A robot's brake pin springs up into the path of a toothed star. The part wanted here guides that pin and takes the blow. It sits in a cast aluminium floor; z = 0 is the floor's spot face, z points up, and x points from the pin's axis to the star's.

- Floor: a 10 mm hole, at least 6 mm deep before it opens into the motor room, with a spot face 12.5 mm across.
- Pin: 7.94 mm across. Its lower end is at z = −2 when locked and −5 when released; locked, its shoulder is at 4.8.
- Spring: 4.6 mm across, inside the pin. Its upper end is at z = 2.5 when locked, and it must then be 7.7 mm long.
- Star: from z = 2.5 to 4.5. Its points come as near as x = 2. Their sloping flanks push the pin with up to 100 N, at about 45° to x: to either side, and away from the star.
- The pin must move freely within milliseconds.

Quantity: 21,000 a year.

The 100 N arrives above the floor, so a plain hole in the casting would let the pin tilt and dent the soft edge. A steel cup backs the pin at the star's own height. It is turned from 42CrMo4 bar, bought quenched and tempered, so no heat treatment can distort the bore afterwards.

The bore is 8 mm, which leaves the pin 0.06 mm. The press fit closes the shank's thin wall by about 0.02 mm, so 0.04 mm is left there, and the pin still moves freely. Its floor is at −5.2: this gives the spring its 7.7 mm and leaves 0.2 mm under the released pin. A 2 mm hole through the floor lets air out when the pin drops.

The shank is 10.04 mm across for a press fit and 6 mm long, as deep as the shallowest hole allows. A 12 mm head rests on the spot face and rises to z = 5, with a 2 mm wall round the pin.

On the star's side the head is milled away above z = 1.2 and beyond x = 1.5. The points pass with 0.5 mm to spare. The wall that remains still wraps more than half of the pin and backs it against a push from either side.

The model, in FreeCAD:

```python
"""Brake guide. A steel cup for spring and pin. Its wall backs the pin at the height of the star, and is cut away on the star's side."""

import math
import FreeCAD as App
import Part
from FreeCAD import Vector

PRESS = 0.02
PIN_D = 8
GUIDE_SHANK, GUIDE_FOOT, GUIDE_FLOOR, GUIDE_HEAD, GUIDE_TOP, GUIDE_STEP, GUIDE_VENT = 10, -6, -5.2, 12, 5, (1.5, 1.2), 2  # the pin's guide


def chamfered(corners):
    """A closed outline; a third figure at a corner is its chamfer."""
    points = []
    for before, corner, after in zip(corners[-1:] + corners[:-1], corners, corners[1:] + corners[:1]):
        for other in (before, after) if len(corner) > 2 else ():
            share = corner[2] / math.dist(corner[:2], other[:2])
            points.append(tuple(c + (o - c) * share for c, o in zip(corner[:2], other[:2])))
        points += [corner] if len(corner) == 2 else []
    return points


def half_section(corners):
    """The face of a turned piece, from (radius, z) corners."""
    points = [Vector(r, 0, z) for r, z in chamfered(corners)]
    return Part.Face(Part.makePolygon(points + points[:1]))


BRAKE_GUIDE_SECTION = [(GUIDE_VENT / 2, GUIDE_FOOT), (GUIDE_SHANK / 2 + PRESS, GUIDE_FOOT, 0.3), (GUIDE_SHANK / 2 + PRESS, 0), (GUIDE_HEAD / 2, 0), (GUIDE_HEAD / 2, GUIDE_TOP, 0.3),
                       (PIN_D / 2, GUIDE_TOP, 0.3), (PIN_D / 2, GUIDE_FLOOR), (GUIDE_VENT / 2, GUIDE_FLOOR)]

part = half_section(BRAKE_GUIDE_SECTION).revolve(Vector(0, 0, 0), Vector(0, 0, 1), 360)
part = part.cut(Part.makeBox(GUIDE_HEAD, GUIDE_HEAD, GUIDE_TOP, Vector(GUIDE_STEP[0], -GUIDE_HEAD / 2, GUIDE_STEP[1])))

result = part
Part.show(result)
```
